This nut links a hand-cranked screw to the hanger of an engine leveler. The screw has a 30° stub trapezoid thread, 15 mm outside, 12 mm at the root, 6 mm lead, and is greased. Measured from the screw's axis, two upright plates stand with their inner faces at 11 mm on either side. They are 4 mm thick, with slots 26 mm wide. The nut must not spin with the screw, yet must turn in the slots by up to 34° and slide up and down in them. It passes 2.9 kN of thrust to the plates. A beam's upper edge lies 21.5 mm below the axis. 10,000 are made a year.

A round cross-bar does both jobs: it turns and slides in the slots, and because it lies across the screw it cannot spin with it. Its ends are 25 mm in diameter, 1 mm under the slot. At 36 mm long they stand 3 mm proud of each plate.

Between the plates the bar grows to 28 mm over a length of 21.4 mm. These shoulders are wider than the slots, so they keep the nut centred with 0.6 mm of play.

The thread runs across the thick part, where 28 mm gives more than four turns. Between the 12.5 mm bore and the screw's crests that is about 250 mm² for 2.9 kN, or 12 MPa, low for greased steel at hand speed. So free-cutting steel is enough: turned, parted off, then held crosswise to drill and thread. The thread's 15.5 mm major diameter leaves room for grease.

The part in build123d (millimetres):

```python
"""Trunnion nut, drawn with the screw's axis upright along Z and the cross-bar along Y; up and down in the slots is X."""

from math import radians, tan
from build123d import *

LEAD = 6
THREAD_ANGLE = 30
PLATE_GAP = 22
TRUNNION_D, TRUNNION_CHAMFER = 25, 1.5
BARREL_D, BARREL_L = 28, PLATE_GAP - 0.6  # its shoulders keep the nut square between the plates
TRUNNION_L, NUT_BORE, NUT_MAJOR, NUT_ROOT_W = 36, 12.5, 15.5, 2.5


def thread_turns(floor_d, mouth_d, floor_w, length, phase=0):
    """The trapezoid groove along z, turn by turn, over a length that is centred on the origin."""
    mouth_w = floor_w + abs(mouth_d - floor_d) * tan(radians(THREAD_ANGLE / 2))
    with BuildPart() as turn:
        with BuildLine() as path:
            Helix(LEAD, LEAD, floor_d / 2)
        with BuildSketch(Plane.XZ):
            Polygon((floor_d / 2, -floor_w / 2), (mouth_d / 2, -mouth_w / 2),
                    (mouth_d / 2, mouth_w / 2), (floor_d / 2, floor_w / 2), align=None)
        sweep(path=path.wire(), is_frenet=True)
    count = round(length / LEAD / 2) + 1
    return [Pos(0, 0, (i + phase) * LEAD) * turn.part for i in range(-count, count - (phase > 0))]


groove = thread_turns(NUT_MAJOR, NUT_BORE - 1, NUT_ROOT_W, BARREL_D + LEAD, phase=0.5)
with BuildPart() as nut:
    Cylinder(TRUNNION_D / 2, TRUNNION_L, rotation=(90, 0, 0))
    chamfer(nut.edges().filter_by(GeomType.CIRCLE), TRUNNION_CHAMFER)
    Cylinder(BARREL_D / 2, BARREL_L, rotation=(90, 0, 0))
    Hole(NUT_BORE / 2)
    add(groove, mode=Mode.SUBTRACT)

result = nut.part
```
